This part ties a small quadcopter's four arms to its body. Datum: craft centre, x right, y to the tail; the arms lie on its top face.

- Arms, 12 mm wide, run outward along y ±50 from x ±0.2. Each has 3 mm dowels at x 4.5 and 21.5, an M3 screw at 12 and an M4 at 28.5, all anchored here. Arm angle matters.
- Beyond x ±35.5 the arms sweep away by 28 degrees, toward nose and tail. Each rotor, at x ±185.6, y ±129.8, lifts 16 N.
- M3 pillars below: x ±27, y ±33 and ±67.5.
- Nose wall: M2.5 screws at x ±30, y -102.
- A satellite receiver hangs below on M2.5 screws at x ±14, y -76. Its 18 mm square antenna and a lamp at y -66 look up.
- A fan housing 33 mm wide rises past from y 63.5 rearward.
- Shell pillars, 6.3 mm thick, pass at x ±29, y 0 and x ±31.5, y -84.
- It closes the shell's arm slots, 21 mm wide, out to x ±33.
- 1,000 a year; light matters.

Everything here lies in one plane, so I cut a flat plate of 2 mm 6061 by laser and anodise it. Laser holes are too rough for dowels that set the arm angle, so those eight are reamed to 2.98 mm in a jig for a press fit.

A rotor's lift levers its arm about the inner end, which alone would pull the M4 screw with 16 x 185.4 / 28.3 = 105 N. But the rotor also stands 79.8 mm off the line of the screws and rolls the arm about its edge, 6 mm from that line. The arm's two screws together must then hold 16 x (79.8 + 6) / 6 = 229 N, and I count all of it on the M4. Two millimetres hold fewer than three M4 threads, so the arm screws go into press nuts set from below, where the pull seats them harder. The M4 nuts stand only 5.9 mm from the plate's edge at the front arms and 4.9 mm at the rear, short of the 6.9 mm usual for their size. A plate widened to x ±35.4 would cure that, but leave no room for the foam that seals it against the shell's sides. So I have the nuts pressed in with the plate's edge held in a close-fitting fixture; left free, it would bulge and grip them poorly. The receiver's light M2.5 screws are tapped straight into the plate.

The outline is full width under the arm slots and drawn in to x 23 at the waist and 26.5 near the nose, clear of the shell's pillars. A notch 37.2 mm wide clears the fan housing. A 21 x 23 mm window lets the antenna and lamp look out, and three more windows between the arm rows save weight.

CAD program (CadQuery, mm):

```python
"""Top plate. The arms lie on it, over its dowels; it also floors the two saddles of the top shell."""

import cadquery as cq

CLAMP_Y = 50
BOLT_X = 28.5
CLAMP_SCREW_X = 12
DOWEL_XS = (4.5, 21.5)
DOWEL_D = 3
DOWEL_PRESS = 0.02
CORNERS = [(1, -1), (-1, -1), (-1, 1), (1, 1)]  # front right, front left, rear left, rear right
PLATE_T = 2
STANDOFFS = [(s * 27, y) for y in (-67.5, -33, 33, 67.5) for s in (1, -1)]
FRONT_SADDLE_X, REAR_SADDLE_X = 34.4, 33.4
TOP_PLATE = [(22, -99), (26, -105), (33.4, -105), (33.4, -97), (31, -94), (26.5, -92), (26.5, -76), (FRONT_SADDLE_X, -68), (FRONT_SADDLE_X, -36.5), (30.5, -29), (23, -20),
             (23, 20), (30.5, 29), (REAR_SADDLE_X, 36.5), (REAR_SADDLE_X, 63.2), (31, 71.5), (18.6, 71.5), (18.6, 63.1)]
GNSS_Y, GNSS_SCREW_X = -76, 14
BULKHEAD_YS = (-104.5, -99.5)
BULKHEAD_SCREW_X = 30
CLEAR = {2: 2.2, 2.5: 2.7, 3: 3.2, 4: 4.3}
CLINCH_HOLE = {2.5: 4.2, 3: 4.2, 4: 5.4}


def mirrored(half):
    """A whole outline from its right half."""
    return [*half, *[(-x, y) for x, y in reversed(half)]]


BOLTS = [(sx * BOLT_X, sy * CLAMP_Y) for sx, sy in CORNERS]  # near the edge, which a fixture holds while their nuts are pressed in
CLAMP_SCREWS = [(sx * CLAMP_SCREW_X, sy * CLAMP_Y) for sx, sy in CORNERS]
BULKHEAD_SCREWS = [(s * BULKHEAD_SCREW_X, sum(BULKHEAD_YS) / 2) for s in (1, -1)]
DOWELS = [(sx * x, sy * CLAMP_Y) for sx, sy in CORNERS for x in DOWEL_XS]
GNSS_SCREWS = [(s * GNSS_SCREW_X, GNSS_Y) for s in (1, -1)]

plate = cq.Workplane("XY").polyline(mirrored(TOP_PLATE)).close().extrude(PLATE_T).edges("|Z").fillet(2)

for y, w, h in ((GNSS_Y, 21, 23), (0, 32, 44), (31.5, 34, 10), (-31.5, 34, 10)):
    plate = plate.cut(cq.Workplane("XY").center(0, y).rect(w, h).extrude(PLATE_T).edges("|Z").fillet(3))

for places, d in ((BOLTS, CLINCH_HOLE[4]), (CLAMP_SCREWS, CLINCH_HOLE[3]), (STANDOFFS, CLEAR[3]), (BULKHEAD_SCREWS, CLEAR[2.5]),
                  (DOWELS, DOWEL_D - DOWEL_PRESS), (GNSS_SCREWS, 2.5)):
    plate = plate.faces(">Z").workplane(origin=(0, 0, PLATE_T)).pushPoints(places).hole(d)

result = plate
```
